A thin glass UV-C tube shines on the floor from inside a robot cleaner. One of these pieces supports it near each end. Datum: the tube's axis.

- Tube 4 mm across and 36 long, 1 W, fed with high voltage at its ends.
- Below: a quartz pane, 14 wide, its top face 3.5 under the axis.
- Above: a metal reflector. Its inner roof is 4.2 over the axis and 9.8 wide; its sides spread to 15.2 apart at the axis. It ends 16 from the tube's middle and is screwed down last.
- Leave at least 24 mm of the tube's middle free to shine.
- The glass must survive carriage by courier, and nothing may rattle.
- 120,000 a year.

Glass that must survive a drop wants something soft round it, and this close to a UV-C lamp most rubbers crack. Silicone stands the light and the warmth, and insulates the tube from the metal above.

The block fills the space between pane and reflector: 14 mm wide at the foot, tapering above the axis to 8.8 mm so that it fits under the sloping sides. It reaches 3.5 mm down and 4.5 mm up. That is 0.3 mm more than the room under the reflector, so screwing the reflector down squeezes the holder and clamps tube and pane in one go, without parts of their own.

The hole is 3.9 mm for a tube of 4, which grips it lightly and lets it be pushed in by hand. A thickness of 4 mm is enough to keep the tube square, and with one holder from 13 to 17 mm on each side, 26 mm of glass stays free. It is pressed in a simple two-part mould.

The part in CadQuery (millimetres):

```python
"""Lamp holder."""

import cadquery as cq

WALL = 2.5
UNDER = 10  # ground clearance
FLOOR = UNDER + WALL
LAMP_Z = 16
LAMP_SEAT = 14.8

low, top = FLOOR - LAMP_Z, LAMP_SEAT + 5.7 - LAMP_Z
holder = (
    cq.Workplane("XY")
    .polyline([(-7, low), (7, low), (7, 0), (4.4, top), (-4.4, top), (-7, 0)])
    .close()
    .extrude(4, taper=1)
    .faces(">Z")
    .workplane(origin=(0, 0, 0))
    .hole(3.9)
)

result = holder
```
